This is the half of a small spring clip that is fastened to its stand. Taking the 1.6 mm pivot pin as datum, its teeth must meet five opposing teeth of 2.2 mm pitch that start 8.8 mm ahead, with the tips at 20 mm, on a line from the pin that leans 10° from the stem's direction toward this jaw's side when the clip is shut; a 3.5 mm stem lies from 16 to 27 mm behind, its axis 2.6 mm to this jaw's side. The other jaw, 7.3 mm wide, turns between this one's sides, and a spring coil 7.9 mm across surrounds the pin, with a leg that pushes outwards about 13 mm behind it. The spring gives 97 N mm shut and 186 open, a soldering iron may touch the clip, and 120,000 are needed a year.

Thin folded steel does all of this in one piece. I blank 0.46 mm DC01 strip flat with its teeth and ears, fold it to a channel, pierce both ears together and nickel-plate it. Soft steel is needed because the tail is closed later round the stem.

The channel is 8.4 mm wide at the ears, which leaves 0.09 mm on each side of the other jaw and so keeps the teeth in line. Its back lies 4.8 mm from the pin, 0.39 mm clear of the coil. The ears have 1.75 mm holes for the pin.

Forward, the channel narrows to 3.6 mm at the tip, to reach small work. The teeth are 0.9 mm high and set half a pitch off the opposing ones, so they mesh. Behind, from 12 mm on, it narrows into a tube of 3.5 mm bore that grips the stem. The shoulder where it narrows seats the spring's leg.

CAD program (FreeCAD, mm):

```python
"""Fixed jaw."""

import FreeCAD as App
import Part
from FreeCAD import Vector
from math import cos, radians, sin, sqrt, tan

STEM_D = 3.5
JAW_T, JAW_R, JAW_ANGLE = 0.46, 1.4, 20
PIVOT_H, EAR_R, EAR_H = 4.8, 5.2, 6.5
FIXED_HALF = 4.2
BITE_HALF = 2.9
TIP_HALF = 1.8
TAPER_HALF = 3.9
TEETH, TOOTH_X, TOOTH_PITCH, TOOTH_H, TOOTH_PLAY, TIP_X = 5, 8.8, 2.2, 0.9, 0.08, 20
THROAT_X = 7.3
THROAT_H = 2.6
WALL_H = 3.3
TAPER_X, TAIL_X, TUBE_X, TAIL_END = -12, -16, -18.5, -27
TAIL_R, SEAM = STEM_D / 2 + JAW_T, 0.1
RIVET_HOLE_D = 1.75


def rounded_outline(points, radii):
    """A closed wire through the points, each corner rounded to its radius, or sharp if that is 0."""
    corners = []
    for i, (p, radius) in enumerate(zip(points, radii)):
        a = (points[i - 1] - p).normalize()
        b = (points[(i + 1) % len(points)] - p).normalize()
        half_angle = a.getAngle(b) / 2
        reach = radius / tan(half_angle)
        middle = p + (a + b).normalize() * (radius / sin(half_angle) - radius)
        corners.append((radius, p + a * reach, middle, p + b * reach))

    edges = []
    for corner, following in zip(corners, corners[1:] + corners[:1]):
        radius, start, middle, end = corner
        if radius:
            edges.append(Part.Arc(start, middle, end).toShape())
        edges.append(Part.LineSegment(end, following[1]).toShape())
    return Part.Wire(edges)


def jaw_form(half, rear, inset):
    """The solid that a jaw's sheet wraps, less inset all round; half is its half width at the ears, rear its side behind them."""
    side = [*rear, (EAR_R, half), (TOOTH_X, BITE_HALF), (TIP_X, TIP_HALF)]
    points = [(x, -y) for x, y in side] + side[::-1]
    end_radii = {side[0][0]: 0, TIP_X: TIP_HALF - 0.2}
    outline = rounded_outline(
        [Vector(x, y, 0) for x, y in points],
        [end_radii.get(x, 2 * EAR_R) for x, y in points],
    )
    plan = Part.Face(outline)
    if inset:
        plan = plan.makeOffset2D(-inset)
    block = plan.extrude(Vector(0, 0, EAR_H + 1 - inset))
    bottom = min(block.Faces, key=lambda f: f.CenterOfMass.z)
    return block.makeFillet(JAW_R - inset, bottom.Edges).translated(Vector(0, 0, inset - PIVOT_H))


def fixed_form(inset):
    """The fixed jaw's form, which narrows into a tail crimped to a tube."""
    r = TAIL_R - inset
    h = sqrt(r**2 - SEAM**2)

    front = Part.makeBox(
        TIP_X + 1 - TAPER_X, 4 * EAR_R, 4 * EAR_R, Vector(TAPER_X, -2 * EAR_R, -2 * EAR_R)
    )
    form = jaw_form(FIXED_HALF, [(TAIL_X, TAPER_HALF), (-EAR_R, FIXED_HALF)], inset).common(front)

    def at(y, z):
        return Vector(TAIL_X, y, TAIL_R - PIVOT_H + z)

    tail = Part.Wire([
        Part.LineSegment(at(-SEAM, -h), at(SEAM, -h)).toShape(),
        Part.Arc(at(SEAM, -h), at(r, 0), at(SEAM, h)).toShape(),
        Part.LineSegment(at(SEAM, h), at(-SEAM, h)).toShape(),
        Part.Arc(at(-SEAM, h), at(-r, 0), at(-SEAM, -h)).toShape(),
    ])
    rear_face = min(form.Faces, key=lambda f: f.CenterOfMass.x)
    taper = Part.makeLoft([rear_face.OuterWire, tail], True, True)
    tube = Part.Face(tail).extrude(Vector(TAIL_END - 3 - TAIL_X, 0, 0))
    return form.fuse(taper).fuse(tube)


def tooth_line(phase):
    """Tips and roots of a jaw's teeth, about the line that halves the jaws' angle."""
    teeth = [(TOOTH_X + i * TOOTH_PITCH / 2, phase * (-1) ** i * TOOTH_H / 2) for i in range(2 * TEETH)]
    teeth += [(teeth[-1][0] + TOOTH_PITCH / 4, 0), (TIP_X + 1, 0)]
    c, s = cos(radians(JAW_ANGLE / 2)), sin(radians(JAW_ANGLE / 2))
    return [(x * c + (y - TOOTH_PLAY / 2) * s, (y - TOOTH_PLAY / 2) * c - x * s) for x, y in teeth]


def trimmed_jaw(sheet, phase, rear):
    """Outlines the teeth, throat, ears, rivet holes, and the rear, given as (x, height)."""
    behind = [(THROAT_X, THROAT_H), (0, THROAT_H), *rear, (rear[-1][0], -1), (TIP_X + 1, -1)]
    profile = tooth_line(phase)[::-1] + [(x, h - PIVOT_H) for x, h in behind]
    points = [Vector(x, -2 * FIXED_HALF, z) for x, z in profile]
    outline = Part.Face(Part.makePolygon(points + points[:1])).extrude(Vector(0, 4 * FIXED_HALF, 0))
    ears = Part.makeCylinder(
        EAR_R, 4 * FIXED_HALF, Vector(0, -2 * FIXED_HALF, EAR_H - EAR_R - PIVOT_H), Vector(0, 1, 0)
    )
    rivet_hole = Part.makeCylinder(
        RIVET_HOLE_D / 2, 6 * FIXED_HALF, Vector(0, -3 * FIXED_HALF, 0), Vector(0, 1, 0)
    )
    return sheet.common(outline.fuse(ears).cut(rivet_hole)).removeSplitter()


def trimmed_fixed_jaw(sheet, tail_h):
    return trimmed_jaw(sheet, -1, [(0, WALL_H), (TAPER_X, WALL_H), (TUBE_X, tail_h), (TAIL_END, tail_h)])


seam = Part.makeBox(
    -3 * TAIL_END, SEAM, EAR_H, Vector(1.5 * TAIL_END, -SEAM / 2, TAIL_R - PIVOT_H)
)
sheet = fixed_form(0).cut(fixed_form(JAW_T)).cut(seam)

result = trimmed_fixed_jaw(sheet, 2 * TAIL_R + JAW_T)
Part.show(result)
```
